- Pushes water sideways to drive and steer a robot of about 2.5 g while it floats.
- It is carried by a bending strip, 3 mm high and 0.2 mm thick, that reaches 12 mm out of its clamp and swings 24° each way at 0.5 Hz. The strip gives at most 35 mN at its tip.
- From the clamp's mouth, the whole tail may be 21 mm long. The strip does its bending between the mouth and the place where the fin starts.
- The joint to the strip is made by hand and is renewed with the strip.
- Weight at the tail upsets the robot's trim, which is set to about 0.1 g in water.
- Five a year, for fresh water.

A weak strip has to swing the fin, so area must come with almost no weight. I cut it by laser from clear PET, 0.1 mm thick. Its area is about 55 mm², so it weighs 55 × 0.1 × 1.38 = 7.6 mg, and only about 2 mg in water.

It is 14 mm long and starts 5 mm behind the clamp's mouth, so it ends at 19 mm. The front 5 mm of strip is left free to bend. The 7 mm overlap gives adhesive tape a long joint, at the price of stiffening that part of the strip; the swing that remains has to be tested.

The front is 5 mm high for 4.5 mm, which leaves 2 mm of fin above the strip for tape. The height then falls to 4 mm, and the rear end tapers to a forked tip with a notch 2.5 mm deep.

The model, in CadQuery:

```python
"""Fin, lying flat. The origin is its lower front corner, level with the strip's lower edge and 5 mm behind the clamp's mouth; X points toward the clamp, and Y up."""

import cadquery as cq

FIN_T = 0.1
FIN_L, FIN_H, FIN_STEP, FIN_WAIST, FIN_SHOULDER, FIN_TIP, FIN_FORK = 14, 5, 4.5, 4, 10, 2, 2.5
SMALL_TAPE_L = 3  # a second, small tape is folded over the level top edge, just behind the strip's end

fin = (
    cq.Workplane("XY")
    .polyline([
        (0, 0), (0, FIN_H), (-FIN_STEP, FIN_H), (SMALL_TAPE_L - FIN_SHOULDER, FIN_WAIST), (-FIN_SHOULDER, FIN_WAIST),
        (-FIN_L, FIN_TIP), (FIN_FORK - FIN_L, FIN_TIP / 2), (-FIN_L, 0),
    ])
    .close()
    .extrude(FIN_T)
)

result = fin
```
